- Job: bond a transceiver's metal shell to the cage it slides into, at the top and both sides.
- Datum: underside of the shell's cover, and a line across it from which "ahead" points to the nose. The module enters the cage tail first.
- Cover: 1.1 mm thick, with slots 2 wide at 2.25 each side of centre, from 2.4 to 10 ahead.
- Side walls: outer faces 6.85 from centre; windows from 2.7 to 9.2 ahead, 1.45 to 4.55 below the cover.
- Room behind the line: 1.9 long, 12.25 wide at the cover, 11.95 wide at two ledges 4.3 below it.
- Stop: a block under the cover, 2 wide on the centre and 0.5 deep, its rear face 0.1 ahead of the line.
- Reach past the shell's faces: at least 0.8 on top and 0.3 at each side.
- It must spring back each time the module is pulled.
- 200,000 a year.

One strip can serve all four places. It is stamped and bent from 0.2 mm stainless spring strip, type 301, in a progressive die.

A band 1.8 mm long crosses under the cover, and its legs stand on the two ledges, so cover and ledges trap it in height. The entering cage pushes the fingers toward the nose, and the band then bears on the cover's stop, which stands between the top fingers. The band is 12.15 mm wide over the legs. The room narrows to 11.95 at the ledges and presses each foot in by 0.1 mm.

All fingers point toward the nose from a root behind. The cage's lip therefore meets a rising flank, 42° on top and 40° at the sides, and not a free end. The tips turn back below the shell's faces, where they can't snag.

The top fingers are 1.7 mm wide and stand 1.2 mm proud. The side fingers are 2.1 mm wide and stand 0.4 mm proud. Whether the top ones keep their height after full pressing has to be tested.

The part in FreeCAD (millimetres):

```python
"""Grounding spring. Its origin is the middle of the band's front edge, on the face that touches the cover."""

import math

import FreeCAD as App
import Part
from FreeCAD import Vector

CARD_RISE = 2.25
TAIL_Z = 2.45
SEAM_Z = 9.9
KEY_H = 0.9
BOARD_Z = TAIL_Z + CARD_RISE
SLOT_X = 2.25
SPRING_T = 0.2
SPRING_W = 12.15
SPRING_R = 0.8
BAND_L = 1.8
FINGER_W, FINGER_R, SIDE_FINGER_Z = 1.7, 1.25, (5.95, 8.05)
TOP_FINGER = [2.8, (FINGER_R, 42), 2.4, (FINGER_R, -84), 0.9, (FINGER_R, 42), 0.7]
SIDE_FINGER = [2.65, (FINGER_R, 40), 0.35, (2.7, -56), 2.5]


def strip(start, rise, runs, thickness):
    """Edge view of a bent strip that leaves its start towards -Y; a positive bend turns it to rise."""
    legs = []
    at = (0.0, 0.0, 0.0)  # x, y and slope of the middle line
    for run in runs:
        x, y, slope = at
        if isinstance(run, tuple):
            bend = math.radians(run[1])
            r = math.copysign(run[0] + thickness / 2, bend)
            cx, cy = x + r * math.sin(slope), y + r * math.cos(slope)
            mid, end = [
                (cx - r * math.sin(a), cy - r * math.cos(a), a)
                for a in (slope + bend / 2, slope + bend)
            ]
        else:
            mid = None
            end = (x - run * math.cos(slope), y + run * math.sin(slope), slope)
        legs.append((at, mid, end))
        at = end

    def beside(station, distance):
        x, y, slope = station
        x, y = x + distance * math.sin(slope), y + distance * math.cos(slope)
        return start + Vector(0, x, 0) + rise * y

    def edge(begin, mid, end, distance):
        a, b = beside(begin, distance), beside(end, distance)
        if mid:
            return Part.Arc(a, beside(mid, distance), b).toShape()
        return Part.LineSegment(a, b).toShape()

    # out along the upper face, back along the lower one
    upper, lower = thickness / 2, -thickness / 2
    first = legs[0][0]
    edges = [edge(begin, mid, end, upper) for begin, mid, end in legs]
    edges.append(Part.LineSegment(beside(at, upper), beside(at, lower)).toShape())
    edges += [edge(end, mid, begin, lower) for begin, mid, end in reversed(legs)]
    edges.append(Part.LineSegment(beside(first, lower), beside(first, upper)).toShape())
    return Part.Face(Part.Wire(edges))


def block(width, top, radius):
    """Block from the foot up to top, with its two upper edges along Y rounded."""
    box = Part.makeBox(width, BAND_L, top - foot, Vector(-width / 2, 0, foot))
    edges = [
        e for e in box.Edges
        if e.BoundBox.ZMin > top - 0.01 and e.BoundBox.YLength > BAND_L / 2
    ]
    return box.makeFillet(radius, edges)


foot, leg_x = BOARD_Z + KEY_H - SEAM_Z, (SPRING_W - SPRING_T) / 2

inside = block(SPRING_W - 2 * SPRING_T, -SPRING_T, SPRING_R)
band = block(SPRING_W, 0, SPRING_R + SPRING_T).cut(inside)

top = strip(
    Vector(SLOT_X - FINGER_W / 2, 0, -SPRING_T / 2), Vector(0, 0, 1), TOP_FINGER, SPRING_T
).extrude(Vector(FINGER_W, 0, 0))

side = strip(
    Vector(leg_x, 0, SIDE_FINGER_Z[0] - SEAM_Z), Vector(1, 0, 0), SIDE_FINGER, SPRING_T
).extrude(Vector(0, 0, SIDE_FINGER_Z[1] - SIDE_FINGER_Z[0]))

spring = band.multiFuse([
    top,
    side,
    top.mirror(Vector(0, 0, 0), Vector(1, 0, 0)),
    side.mirror(Vector(0, 0, 0), Vector(1, 0, 0)),
]).removeSplitter()

result = spring
Part.show(result)
```
